- Brings the light of a small status lamp on a circuit board to the outside of a prosthetic hand.
- Heights are from the board's upper face. The lamp needs the first 1.4 mm free.
- The shell's outer face lies about 8.3 mm up, directly above the lamp.
- The shell has a stepped hole there: 2.8 mm across from inside up to a height of 5.8 mm, then 1.5 mm across to the outside.
- The visible spot should be small, about 1 mm, and green.
- It is fixed in the shell from inside, before the shell closes, and mustn't be pushed out or fall on the board.
- No load but a fingertip's touch; light splashes.
- 20 a year.

Twenty small round pieces are quickest turned from rod. Green acrylic carries the light and gives it its colour in one piece.

The guide is stepped. Its foot is 2.5 mm across, to gather light even if the lamp sits a little off centre. The upper 2.5 mm are only 1.2 across, which makes the small spot. The shoulder between them rests against the shell from inside, so a fingertip can push the guide inward only against its glue, and nothing can draw it outward.

It begins 1.4 mm above the board, clear of the lamp, and is 6.9 mm long, so it ends about flush with the skin. Both ends are plain flat faces. The shoulder also gives the glue a face to hold.

The part in FreeCAD (millimetres):

```python
"""Light guide, about z. The board's upper face lies at z = 10.2."""

import FreeCAD as App
import Part
from FreeCAD import Vector

LAMP = (-66, -4.7, 1.2)
BUTTON_SEAT = 15.4
BOARD_Z = 9
BOARD_T = 1.2

BOARD_TOP = BOARD_Z + BOARD_T
LIGHT_GUIDE = [(BOARD_TOP + 1.4, 2.5), (BUTTON_SEAT + 0.6, LAMP[2]), (18.5, 0)]  # where each diameter begins

(z0, d0), (z1, d1), (z2, _) = LIGHT_GUIDE
guide = Part.makeCylinder(d0 / 2, z1 - z0, Vector(0, 0, z0))
guide = guide.fuse(Part.makeCylinder(d1 / 2, z2 - z1, Vector(0, 0, z1))).removeSplitter()

result = guide
Part.show(result)
```
